A coreless motor drives a micro servo through this pinion, at up to 45,000 rpm in both directions and with 0.83 N·mm at stall, both at the full 6 V supply. The motor's shaft is 0.8 mm in diameter with a flat 0.25 mm from its axis, and stands 1.35 mm out of the front face; a bearing nose takes up the first 0.1 mm. The pinion meshes with a 29-tooth wheel, module 0.2, 25°, 6.1 mm over tips, on an axis 3.8 mm away, which spans 0.25 to 0.85 mm from the motor's face. Another wheel passes overhead at 2.1 mm. Motor and pinion enter the case together, the pinion through a 2.5 mm hole. The step is 3.22:1, and the yearly need is 200,000 pieces.

With 29 teeth on the wheel, 3.22:1 gives 9 here. They measure 2.25 mm over the tips, so the pinion passes the 2.5 mm hole on the motor's shaft. A small positive profile shift strengthens their roots.

The load is light: 0.83 / 0.9 = 0.92 N at the teeth. Moulded PA6 carries it and runs quietly at this speed.

The bore is D-shaped and 0.02 mm under the shaft, so it stays pressed while the flat takes the torque. It leaves 0.33 mm of plastic under the tooth roots. It is 1.2 mm deep and closed by a 0.5 mm cap. The shaft meets the cap when pressed home, which sets the height without a gauge and leaves 0.15 mm to the motor's face.

At 1.7 mm long, the pinion ends 0.25 mm below the wheel overhead. The gate sits in a dimple in the middle of the cap, so it fills evenly and its stub stays out of the way.

The part in build123d (millimetres):

```python
"""Motor pinion. Origin on the open end. The flat of its bore carries the torque."""

import math
from collections import namedtuple
from build123d import *

PRESS = 0.02
LEAD_IN = 0.1
GATE_D = 0.8
GATE_DEPTH = 0.12
MOTOR_SHAFT_D = 0.8
MOTOR_SHAFT_FLAT = 0.25
Mesh = namedtuple("Mesh", "module centres teeth shifts tips backlash")
MESHES = (
    Mesh(0.2, 3.8, (9, 29), (0.2, -0.2), (2.25, 6.1), 0.03),
    Mesh(0.2, 4.2, (10, 32), (0.2, -0.2), (2.45, 6.7), 0.03),
    Mesh(0.2, 4.2, (10, 32), (0.2, -0.2), (2.45, 6.7), 0.02),
    Mesh(0.25, 4.2, (9, 25), (0.1, -0.3), (2.75, 6.55), 0.02),
    Mesh(0.3, 4.3, (8, 20), (0.4, -0.05), (3.15, 6.65), 0.02),
)
PINION = 0
PRESSURE_ANGLE = 25
TIP_CLEARANCE, ROOT_ROUND = 0.15, 0.3  # in modules
TOOTH_CHAMFER = 0.08
PINION_H, PINION_BORE_DEPTH = 1.7, 1.2  # pressed on until the shaft meets its cap
UP = (Align.CENTER, Align.CENTER, Align.MIN)
DOWN = (Align.CENTER, Align.CENTER, Align.MAX)


def polar(radius, angle):
    return radius * math.cos(math.radians(angle)), radius * math.sin(math.radians(angle))


def toothed(mesh, which, z=0):
    """Involute outline of a mesh's pinion or wheel, with rounded roots and one tooth on +x."""
    module, teeth, shift = mesh.module, mesh.teeth[which], mesh.shifts[which]
    pitch_r = module * teeth / 2
    base_r = pitch_r * math.cos(math.radians(PRESSURE_ANGLE))
    tip_r, root_r = mesh.tips[which] / 2, mesh.centres - mesh.tips[1 - which] / 2 - module * TIP_CLEARANCE
    foot_r = root_r + ROOT_ROUND * module
    start_r = max(base_r, foot_r)

    def involute(r):
        angle = math.acos(min(base_r / r, 1))
        return math.tan(angle) - angle

    def half(r):
        thickness = math.pi / 2 + 2 * shift * math.tan(math.radians(PRESSURE_ANGLE)) - mesh.backlash / module / 2
        return math.degrees(thickness / teeth + involute(pitch_r) - involute(r))

    radii = [start_r + (tip_r - start_r) * (k / 4) ** 1.5 for k in range(5)]
    step = 360 / teeth
    with BuildSketch(Plane.XY.offset(z)) as outline:
        with BuildLine():
            for at in (k * step for k in range(teeth)):
                for side in (-1, 1):
                    Spline([polar(r, at + side * half(r)) for r in radii])
                    if start_r > foot_r:
                        Line(polar(foot_r, at + side * half(start_r)), polar(start_r, at + side * half(start_r)))
                ThreePointArc(polar(tip_r, at - half(tip_r)), polar(tip_r, at), polar(tip_r, at + half(tip_r)))
                ThreePointArc(polar(foot_r, at + half(start_r)), polar(root_r, at + step / 2), polar(foot_r, at + step - half(start_r)))
        make_face()
    return outline.sketch


def toothed_blank(mesh, which, z, face):
    """A mesh's pinion or wheel from z upward; the upper ends of its teeth are chamfered, so that the next gear slides into mesh."""
    with BuildPart() as gear:
        with Locations((0, 0, z)):
            Cylinder(mesh.tips[which] / 2 + TOOTH_CHAMFER, face, align=UP)
        chamfer(gear.edges().group_by(Axis.Z)[-1], 2 * TOOTH_CHAMFER)
        extrude(toothed(mesh, which, z), face, mode=Mode.INTERSECT)
    return gear.part


def flatted(d, flat, z=0):
    """The section of a shaft, or of its socket, with a flat on +x."""
    with BuildSketch(Plane.XY.offset(z)) as outline:
        Circle(d / 2)
        with Locations((flat, 0)):
            Rectangle(d, 2 * d, align=(Align.MIN, Align.CENTER), mode=Mode.SUBTRACT)
    return outline.sketch


with BuildPart() as pinion:
    add(toothed_blank(MESHES[0], PINION, 0, PINION_H))
    extrude(flatted(MOTOR_SHAFT_D - PRESS, MOTOR_SHAFT_FLAT), PINION_BORE_DEPTH, mode=Mode.SUBTRACT)
    Cone(MOTOR_SHAFT_D / 2 + LEAD_IN / 2, MOTOR_SHAFT_D / 2 - LEAD_IN, 1.5 * LEAD_IN, align=UP, mode=Mode.SUBTRACT)
    with Locations((0, 0, PINION_H)):
        Cone(GATE_D / 2 - GATE_DEPTH, GATE_D / 2, GATE_DEPTH, align=DOWN, mode=Mode.SUBTRACT)

result = pinion.part
```
